Heavy stack cables, up to 30 mm across, hang beside the bench of an electrolyser test station and need a rest on the bay's wall that takes their weight off the terminals. The wall is 1.5 mm sheet with two M5 threads, one 30 mm above the other; the rest must bear 200 N at its outer end, let a cable be laid in by hand without scuffing, and stand splashes of hot water. Eighty a year are wanted.

A strip 40 wide and 4 thick, laser cut and folded twice, makes back plate, floor and lip in one piece. It is 304, because water drips here and cables would soon rub a coating through.

The floor is 45 wide inside, so a 30 mm cable drops in easily. The lip leans outward at about 50° to the floor and ends 17.6 above it. To roll out, a cable must climb this slope, which takes a sideways push of about 1.2 times the weight that rests on the hook.

At the first fold, 200 N on a lever of about 65 mm give 13 N m. The section's modulus is 107 mm³, so the stress is 122 MPa, below the yield of 304. The back plate is 72 high, with 5.5 holes 28 and 58 above its foot; at that height the upper screw is pulled with only about 240 N.

Both corners of the lip have a radius of 6, and tumbling takes off the sharp edges.

CAD program (build123d, mm):

```python
"""Cable hook."""

from build123d import *

X = Vector(1, 0, 0)
Z = Vector(0, 0, 1)
CLEAR = {3: 3.4, 4: 4.5, 5: 5.5, 6: 6.6, 8: 9, 10: 11, 12: 13.5}
HOOK_HEIGHT = 72
HOOK_REACH = 67
HOOK_T = 4
HOOK_SCREWS = (28, 58)


def plane_at(origin, way=Z, x=None):
    """The plane at origin that faces that way; on an upright one, y is up."""
    if x is None:
        x = X if abs(way.Z) > 0.99 else Z.cross(way)
    return Plane(Vector(origin), x_dir=x, z_dir=way)


def at(origin, way=Z, x=None):
    return Location(plane_at(origin, way, x))


def boss(points, way, d, length, mode=Mode.ADD):
    with Locations(*(at(point, way) for point in points)):
        Cylinder(d / 2, length, align=(Align.CENTER, Align.CENTER, Align.MIN), mode=mode)


def drill(points, way, d, depth):
    boss(points, way, d, depth, Mode.SUBTRACT)


def tip_edges(builder, t):
    """The two corners, through the sheet, of the end that lies furthest along x."""
    return builder.edges().filter_by(lambda edge: abs(edge.length - t) < 0.01).sort_by(Axis.X)[-2:]


def midplane(sketch, half, mode=Mode.ADD):
    """Extrudes a sketch this far to both sides."""
    way = sketch.faces()[0].normal_at()
    return extrude(Pos(way * -half) * sketch, 2 * half, dir=way, mode=mode)


def outline(points, radii=(), plane=Plane.XY):
    """A polygon; radii lists (corner, radius) for the corners that are rounded."""
    with BuildSketch(plane) as sketch:
        with BuildLine():
            Polyline(*points, close=True)
        make_face()
        for corner, radius in radii:
            fillet(sketch.vertices().sort_by_distance(Vector(corner))[0], radius)
    return sketch.sketch


def parallel(points, t):
    """The line that runs t to the left of points."""
    points = [Vector(p) for p in points]
    left = [Z.cross((b - a).normalized()) for a, b in zip(points, points[1:])]
    return [p + (a + b) * (t / (1 + a.dot(b))) for p, a, b in zip(points, left[:1] + left, left + left[-1:])]


def folded(points, t, plane=Plane.XY, radius=None):
    """Section of a folded sheet: one face follows points, the metal lies to their left. The inner radius is t unless given."""
    radius = radius or t
    near, far, radii = [Vector(p) for p in points], parallel(points, t), []
    for a, b, c, other in zip(near, near[1:], near[2:], far[1:]):
        outer, inner = (b, other) if (b - a).cross(c - b).Z > 0 else (other, b)
        radii += [(outer, radius + t), (inner, radius)]
    return outline(near + far[::-1], radii, plane)


with BuildPart() as hook:
    midplane(folded([(0, HOOK_HEIGHT), (0, 0), (HOOK_REACH - 16, 0), (HOOK_REACH, 19)], HOOK_T, Plane.XZ, 5), 20)
    fillet(tip_edges(hook, HOOK_T), 6)
    drill([(0, 0, z) for z in HOOK_SCREWS], X, CLEAR[5], HOOK_T)

result = hook.part
```
